The deck closes the top of a small rover's body and carries a sliding load of 60 kg; two are needed a year. With x across, to the right as seen from the front, and y to the rear from the axle, it fits between side plates 292 mm apart, whose M5 screws enter 6 mm below its top at y = −90, −28, 38 and 100, and it rests on end plates at y = −95 to −85 and 95 to 105, of which the front one is a portal with a lintel 18.5 mm high over an opening 209 mm wide. On top it takes two load feet with M6 screws at x = ±48, y = −85 and 95, each pressing with up to 2.7 kN or lifting with 0.8 kN; a circuit board on M3 posts 60 × 90 mm apart about (91, −21); a fuse holder with M4 screws at (139, −83) and (139, −37); cover screws M4 at (±100, −88); and a grommet for a 40 mm hole in a 3 mm panel at (92, 55), while M5 screws at (±48, −41) tie it to posts below.

The feet load the deck close to its two ends, while everything between them is light. So I leave full thickness only where screws and feet need it, and mill the plate from 12 mm 6061-T6.

Three pockets from below leave a 3 mm skin, which also suits the grommet. The end rims are 23 mm wide and lie over the end plates, so the feet press almost straight down into these. At the front that is the lintel: 2.7 kN spread over the foot's 110 mm bends it with 104 N m, which is 182 MPa even without the deck's help, and 6061-T6 yields at 240 MPa. Two 14 mm ribs join the rims at x = ±48 and take the post screws.

The side rims are 18 mm wide because the M5 holes are drilled 15.4 mm deep from the edge, which leaves 2.6 mm before the pocket. The fuse holder's threads sit in the same rim. The M6 threads for the feet run through the full 12 mm, two diameters, which is ample for the 0.8 kN of lift. The top stays flat, so board, fuse and feet need no raised pads.

The part in build123d (millimetres):

```python
"""Deck plate."""

from build123d import *

PITCH = {3: 0.5, 4: 0.7, 5: 0.8, 6: 1.0, 8: 1.25}
CLEAR = {3: 3.4, 4: 4.5, 5: 5.5, 6: 6.6, 8: 9}
RUN_OUT = 3  # pitches that a tap drill goes beyond the thread
BODY_HALF = 166
BODY_FRONT = -100
SIDE_T = 20
BODY_REAR = 110
TRAY_DRAIN = (132, 288)
INNER_HALF = BODY_HALF - SIDE_T
PLATE_T, END_T, SKIN, CORNER = 12, 10, 3, 7
FRONT_Y = BODY_FRONT + END_T
REAR_Y = BODY_REAR - END_T
PLATE_FRONT, PLATE_REAR = FRONT_Y - END_T / 2, REAR_Y + END_T / 2
EDGE_SCREW_Y = (FRONT_Y, -28, 38, REAR_Y)
EDGE_THREAD = 13
FLOOR_SLOT_AT = (100, 0)
DECK_BAYS = ((-128, -55), (-41, 41), (55, 128)), [(-72, 82)]
COVER_SCREW_Y = -88
COVER_SCREW_X = 100
RISER_Y = (-85, 95)
RISER_SCREW_X = 48
BATTERY = (208, 64, 140)
BATTERY_Y = -78
BATTERY_REAR = BATTERY_Y + BATTERY[1] / 2
PACK_PLUG = (50, 20, 28)
PACK_PLUG_SCREWS = 62
POST_D = 10
POST_X = 48
HOLDER_SCREW_X = 123
BOARD_AT = (91, -21)
BOARD_HOLES = (60, 90)
FUSE_AT = (139, -60)
FUSE_SCREWS = 46
GROMMET_AT = (92, 55)
GROMMET = (40, 32)
DOWN = (Align.CENTER, Align.CENTER, Align.MAX)


def corners_of(w, l):
    return [(-w / 2, -l / 2), (w / 2, -l / 2), (w / 2, l / 2), (-w / 2, l / 2)]


def at(points, z):
    return [(x, y, z) for x, y in points]


def bore(d, depth):
    Cylinder(d / 2, depth, align=DOWN, mode=Mode.SUBTRACT)


def tap_hole(d, depth):
    bore(d, depth)
    bore(d - PITCH[d], depth + RUN_OUT * PITCH[d])


def bays(columns, rows, corner=CORNER):
    """Pockets with round corners, one for each span of x and span of y."""
    with BuildSketch() as sketch:
        for x0, x1 in columns:
            for y0, y1 in rows:
                with Locations(((x0 + x1) / 2, (y0 + y1) / 2)):
                    RectangleRounded(x1 - x0, y1 - y0, corner)
    return sketch.sketch


POST_HOLES, PACK_PLUG_HOLES, HOLDER_HOLES, COVER_TOP_HOLES, TRAY_DRAINS, FLOOR_SLOTS = ([(s * x, y) for s in (-1, 1)] for x, y in (
    (POST_X, BATTERY_REAR + POST_D / 2), (PACK_PLUG_SCREWS / 2, BATTERY_REAR + PACK_PLUG[1] / 2), (HOLDER_SCREW_X, 0), (COVER_SCREW_X, COVER_SCREW_Y), TRAY_DRAIN, FLOOR_SLOT_AT))
RISER_HOLES = [(s * RISER_SCREW_X, y) for y in RISER_Y for s in (-1, 1)]
BOARD_POSTS = [(BOARD_AT[0] + x, BOARD_AT[1] + y) for x, y in corners_of(*BOARD_HOLES)]
FUSE_HOLES = [(FUSE_AT[0], FUSE_AT[1] + s * FUSE_SCREWS / 2) for s in (-1, 1)]


def on_edges(stations, z):
    """Places on both side edges of a plate, looking out of them."""
    return [Location((s * INNER_HALF, y, z), (0, s * 90, 0)) for s in (-1, 1) for y in stations]


with BuildPart() as plate:
    with Locations((0, PLATE_FRONT)):
        Box(2 * INNER_HALF, PLATE_REAR - PLATE_FRONT, PLATE_T, align=(Align.CENTER, Align.MIN, Align.MIN))
    extrude(bays(*DECK_BAYS), amount=PLATE_T - SKIN, mode=Mode.SUBTRACT)
    for points, d in ((RISER_HOLES, 6), (BOARD_POSTS, CLEAR[3]), (POST_HOLES, CLEAR[5]), (FUSE_HOLES + COVER_TOP_HOLES, 4), ([GROMMET_AT], GROMMET[0])):
        with Locations(*at(points, PLATE_T)):
            bore(d, PLATE_T)
    with Locations(*on_edges(EDGE_SCREW_Y, PLATE_T / 2)):
        tap_hole(5, EDGE_THREAD)

result = plate.part
```
